- Hinge pin for a quadcopter's folding arm, which it must also hold in two positions, 110° apart. About 1 to 1.5 N at the motor, 80 mm out, should move the arm.
- Datum: hinge axis, on the seat that the arm rides on; z up, mm.
- Arm: bore 5.3 at the seat, widening to 5.44 at the arm's top, z 6.9. Grooves 0.5 deep cross this top at radius 6; one lies near +x in each held position, its middle at y -0.25 when folded and at y 0.29 when open, so that its flank can press the arm against its stop.
- Seat: socket 5.2 x 1.2 deep; a 1.7 x 6 thread-forming screw comes from below through 1.6 of plastic.
- Frame: a 2.3 hole, 2.8 deep from z 7, at (8.5, -8.3) can resist turning.
- At one of the two places served, a shelf lies over the pin at z 10.4, with a 4.7 hole on the axis. At the other, a wall of the frame stands beside the pin's head at y 3.9, from z 7.1 to 8.7.
- A 9 N knock at the motor tilts the arm on the pin.
- Hundreds of foldings, dry.
- 400,000 a year.

One moulding can be pin, spring and anchor if its plastic both slides and springs, so I choose acetal. The shank is 5.1 mm at the seat and 5.25 mm under the head; the bore widens alike, which leaves 0.2 mm of play all the way up. The head sits 0.2 mm above the arm.

The detent is a finger 3.8 wide and 2 thick, rooted 7.2 mm from its ridge. Lifting the ridge by 0.5 mm strains it by at most 1.5 x 2 x 0.5/7.2² = 2.9%. Acetal stands that for short spells; ABS would soon whiten and crack. At rest a groove's flank still lifts the ridge, whose tip, 1.9 mm below the finger's middle, swings outward by about 1.5 x 1.9/7.2 = 0.4 of its lift. The lift is thus about 0.25/(tan 55° - 0.4) = 0.24 mm folded and 0.29/(tan 35° + 0.4) = 0.26 mm open, which is 1.4% and 1.5%. The finger therefore slackens about alike in both positions, and the force at the motor must be measured again after months at rest. The ridge's flanks lean 35° and 55°, because the finger's tip swings as it lifts and would otherwise make the two directions feel unequal.

A 2.8 mm spur carries the finger's root and ends in a 2.2 mm peg in the frame's hole. At 100 N mm the peg, 11.9 mm out, takes only 8.4 N. A 4.4 mm spigot on top enters the shelf, so that hinge is held at both ends. At the other place the head leans on the frame's wall, 0.2 mm away, when a knock drives the open arm down.

CAD program (build123d, mm):

```python
"""Pivot A."""

import math
from functools import cache
from build123d import *

PIN_DRAFT = 0.6  # bosses, ribs and bores
PLAY = 0.2  # between mouldings that move
BIG_PILOT = 1.35
LONG_SCREW = 6
ROOT_Z0 = 2.5
ROOT_Z1 = 9.4
PIVOT_D = 5.3
PIVOT_PLAY = 0.2
PIVOT_FOOT = 1.2
SEAT_WEB = 1.6
PIVOT_HEAD = 3.7
SPIGOT_D = 4.4
SPIGOT_H = 2.1
DETENT_R = 6
RIDGE_W = 0.7
RIDGE_L = 2.8
RIDGE_DEPTH = 0.5
RIDGE_FLANKS = (35, 55)
FINGER_L, FINGER_TIP, FINGER_W, FINGER_T, FINGER_LIFT, SPUR_T = 7, 2.2, 3.8, 2, 0.2, 2.8
KEY_AT, KEY_D, KEY_H = (8.5, -8.3), 2.2, 2.8  # the peg that keeps the pivot from turning
PIVOT_H = ROOT_Z1 - ROOT_Z0 + PLAY
FINGER_Z0 = PIVOT_H + FINGER_LIFT


def corners(outline):
    """Each corner (x, y) or (x, y, radius), counter-clockwise: its place, its radius, and the ways in and out."""
    if sum(a[0] * b[1] - a[1] * b[0] for a, b in zip(outline, [*outline[1:], outline[0]])) < 0:
        outline = outline[::-1]
    points = [Vector(*c[:2]) for c in outline]
    for k, (point, corner) in enumerate(zip(points, outline)):
        yield point, (*corner, 0)[2], (point - points[k - 1]).normalized(), (points[(k + 1) % len(points)] - point).normalized()


def contour(outline, z=0.0):
    """The outline as lines and arcs at height z."""
    turns = []
    for point, radius, come, go in corners(outline):
        point, half = point + Vector(0, 0, z), math.radians(come.get_angle(go)) / 2
        reach = radius * math.tan(half)
        turns.append((point - come * reach, point + (go - come).normalized() * radius * (1 / math.cos(half) - 1) if radius else None, point + go * reach))
    edges = []
    for (start, middle, end), following in zip(turns, [*turns[1:], turns[0]]):
        if middle is not None:
            edges.append(Edge.make_three_point_arc(start, middle, end))
        edges.append(Edge.make_line(end, following[0]))
    return Wire(edges)


def prism(outline, z0, z1, draft=0.0, base=None):
    """The outline drawn from z0 to z1, narrowing toward z1; it has its own size at z0, or at base."""
    solid = Solid.extrude(Face(contour(outline, z0)), (0, 0, z1 - z0))
    if not draft:
        return solid
    sides = [face for face in solid.faces() if abs(face.normal_at().Z) < 0.5]
    return solid.draft(sides, Plane((0, 0, z0 if base is None else base), z_dir=(0, 0, z1 - z0)), draft)


def post(at, root, tip, d, draft=PIN_DRAFT):
    """An upright boss or core pin, d across at its tip."""
    plane, high = Plane((*at[:2], root), z_dir=(0, 0, math.copysign(1, tip - root))), abs(tip - root)
    return Solid.make_cone(d / 2 + high * math.tan(math.radians(draft)), d / 2, high, plane) if draft else Solid.make_cylinder(d / 2, high, plane)


def hole(at, z0, z1, d):
    return post(at, z0, z1, d, 0)


def pin(at, root, tip, d, size=0.3):
    """A dowel with a chamfered tip."""
    shank = tip - math.copysign(size, tip - root)
    return hole(at, root, shank, d) + post(at, shank, tip, d - 2 * size, 45)


def ridge(near, far, top, hand=1):
    """The detent's ridge between two radii, from its tip at z = 0."""
    steep, shallow = (RIDGE_W / 2 + top * math.tan(math.radians(flank)) for flank in RIDGE_FLANKS)
    return Plane.YZ * prism([(hand * y, z) for y, z in ((-RIDGE_W / 2, 0), (RIDGE_W / 2, 0), (shallow, top), (-steep, top))], near, far)


@cache
def make_pivot(hand):
    """The hinge's pivot with its detent finger."""
    near, far, root, top = DETENT_R - FINGER_W / 2, DETENT_R + FINGER_W / 2, -FINGER_L - 0.2, FINGER_Z0 + SPUR_T
    end_x, end_y = KEY_AT[0] + KEY_D / 2 + 0.2, KEY_AT[1] - KEY_D / 2 - 0.2
    with BuildPart() as pivot:
        add(post((0, 0), PIVOT_H, 0, PIVOT_D - PIVOT_PLAY))
        add(pin((0, 0), 0, -PIVOT_FOOT, PIVOT_D - PIVOT_PLAY))
        # The head, a stiff spur, the finger that springs from the spur's end, and the peg that takes the detent's torque into the frame
        add(prism([(-2.6, -PIVOT_HEAD, 1.5), (3.1, -PIVOT_HEAD, 2), (3.1, PIVOT_HEAD, 2), (-2.6, PIVOT_HEAD, 1.5)], PIVOT_H, FINGER_Z0 + FINGER_T))
        add(prism([(-2.4, 3, 1.5), (-2.4, -5, 2), (0, end_y, 2), (end_x, end_y, 1.2), (end_x, root + 0.3, 1.2), (far + 0.2, root + 0.3), (far - 0.1, root), (2.9, root, 0.6), (2.9, 3, 1.5)], FINGER_Z0, top))
        add(prism([(near, root - 1), (far, root - 1), (far, FINGER_TIP, 0.4), (near, FINGER_TIP, 0.4)], FINGER_Z0, FINGER_Z0 + FINGER_T))
        add(pin(KEY_AT, FINGER_Z0, FINGER_Z0 - KEY_H, KEY_D))
        # The spigot, which the shelf holds at one of the two places
        add(pin((0, 0), top, top + SPIGOT_H, SPIGOT_D, 0.4))
        # The ridge is drawn as it stands free: the groove's flank keeps it lifted
        add(Pos(0, 0, PIVOT_H - PLAY - RIDGE_DEPTH) * ridge(DETENT_R - RIDGE_L / 2, DETENT_R + RIDGE_L / 2, RIDGE_DEPTH + PLAY + FINGER_LIFT))
        add([post((0, 0), -PIVOT_FOOT, LONG_SCREW - SEAT_WEB - PIVOT_FOOT + 0.8, BIG_PILOT), post((0, 0), top + SPIGOT_H, PIVOT_H, 2)], mode=Mode.SUBTRACT)
        if hand < 0:
            mirror(about=Plane.XZ, mode=Mode.REPLACE)
    return pivot.part


result = make_pivot(1)
```
